Each side of a robot's wrist has a belt drive that needs a cover against dust and spatter. Seen from outside, both sides measure alike, and one design must serve both; 800 a year.

Datum: the wrist's bending axis, on the housing's side face; x points to the tool.

- Side face: bounded by a circle of 55 radius at the datum and one of 38 at x −83.25, joined by tangents. The open pocket is 10 inside that edge.
- M3 threads: radius 49.5 at ±35° and ±105°; also (−101.9, ±26.6).
- Pulleys at both centres rise 6 above the face.
- A belt roller's screw head rises 9.7 at (−50.5, 20.4). The roller, 24 across, can swing 2.5 about that point.
- Wanted: an M5 thread on the bending axis for a user's bracket.
- Height over the face: at most 20.
- Sealed with liquid gasket.

The cover must be low, because its height adds to the wrist's width on both sides. Milled from 6061 plate, it can be thin where there is room and thick where screws go. Two set-ups do it, with no mould.

The cap follows the housing's edge and is 12 high. An 11 mm rim puts all six M3 screws in its middle and gives the gasket a broad face. The heads sink 3.2 mm into it.

Inside, a 9.5 mm deep room covers belt and pulleys under a 2.5 mm roof. The roller's screw needs a little more, so a round pocket, 32 across, goes 10.5 deep there. It leaves 0.8 mm over the head and 1.5 mm of roof.

A hub, 24 across, rises to 16 and gives the M5 thread 6.5 mm of length. The thread goes right through, and a pulley turns 10 mm below the hub's top: an empty thread would let dust in, and too long a screw would jam the drive. So each cap is fitted with an M5 x 8 button-head screw, which stays in until a bracket takes its place. It ends 2 mm above the pulley, and its head, 2.75 mm high, comes to 18.75 mm over the face; a cap screw's 5 mm head would come to 21 and break the limit of 20. A user's screw may go in 9 mm at most, so it may be 9 mm longer than the bracket is thick. The program notes this limit, and the writer of the robot's manual is asked to state it. The outer edge has a 1.5 mm chamfer. Both sides measure alike, so the same cap fits either. It is tumbled.

CAD program (CadQuery, mm):

```python
"""Wrist cap."""

import math
import cadquery as cq

CLEAR = {3: 3.4, 4: 4.5, 5: 5.5, 6: 6.6, 8: 9, 10: 11, 12: 13.5, 16: 17.5}


def polar(r, degrees):
    return r * math.cos(math.radians(degrees)), r * math.sin(math.radians(degrees))


def outline(circles, inset=0):
    """The closed band round two circles (x, y, radius) on the x axis, the right one first."""
    (x1, _, r1), (x2, _, r2) = circles
    lean = math.degrees(math.acos((r2 - r1) / (x1 - x2)))
    r1, r2 = r1 - inset, r2 - inset
    (dx1, dy1), (dx2, dy2) = polar(r1, lean), polar(r2, lean)
    return (
        cq.Workplane("XY")
        .moveTo(x1 + dx1, -dy1)
        .threePointArc((x1 + r1, 0), (x1 + dx1, dy1))
        .lineTo(x2 + dx2, dy2)
        .threePointArc((x2 - r2, 0), (x2 + dx2, -dy2))
        .close()
    )


BELT_PITCH = 3
BELT_BACK = 0.8


def pitch_radius(teeth):
    return teeth * BELT_PITCH / (2 * math.pi)


def belt_centres(first, second, belt):
    straight = BELT_PITCH * (belt - (first + second) / 2) / 4
    return straight + math.sqrt(straight**2 - (pitch_radius(first) - pitch_radius(second)) ** 2 / 2)


WRIST_PULLEY = 32
WRIST_BELT = 88
WRIST_SLACK = 1.5  # of each side belt's length, for its roller to take up
CROSS = WRIST_SLACK / 2 - belt_centres(WRIST_PULLEY, WRIST_PULLEY, WRIST_BELT)
CAP_HIGH = 12
CAP_ROOM = 9.5
CHEEK = [(0, 0, 55), (CROSS, 0, 38)]
CAP_SCREWS = [*(polar(49.5, a) for a in (-105, -35, 35, 105)), *((CROSS + x, y) for x, y in (polar(32.5, a) for a in (125, 235)))]
IDLER_BEARING = (12, 24, 10)
IDLER_X = -48
IDLER_PUSH = 7.7
IDLER_OFFSET = 2.5
IDLER_Y = pitch_radius(WRIST_PULLEY) + BELT_BACK + IDLER_BEARING[1] / 2 - IDLER_PUSH
IDLER_ROOM = IDLER_BEARING[1] + 2 * IDLER_OFFSET + 3
CAP_HUB_D, CAP_TOP = 24, CAP_HIGH + 4  # an M5 x 8 button-head screw shuts the hub's thread; a user's bracket screw may go in 9 at most, for a pulley turns 10 below the top
CAP_EDGE, CAP_RIM = 1.5, 11

hub = cq.Workplane("XY").circle(CAP_HUB_D / 2).extrude(CAP_TOP)
room = outline(CHEEK, CAP_RIM).extrude(CAP_ROOM)
idler_room = (
    cq.Workplane("XY")
    .center(IDLER_X - IDLER_OFFSET, IDLER_Y)
    .circle(IDLER_ROOM / 2)
    .extrude(CAP_ROOM + 1)
)

cap = (
    outline(CHEEK)
    .extrude(CAP_HIGH)
    .faces(">Z")
    .edges()
    .chamfer(CAP_EDGE)
    .union(hub)
    .cut(room)
    .cut(idler_room)
)

# hub thread
cap = cap.copyWorkplane(cq.Workplane("XY", origin=(0, 0, CAP_TOP))).hole(5)

# screw holes and seats
cap = (
    cap.copyWorkplane(cq.Workplane("XY", origin=(0, 0, CAP_HIGH)))
    .pushPoints(CAP_SCREWS)
    .cboreHole(CLEAR[3], 6, 3.2)
)

result = cap
```
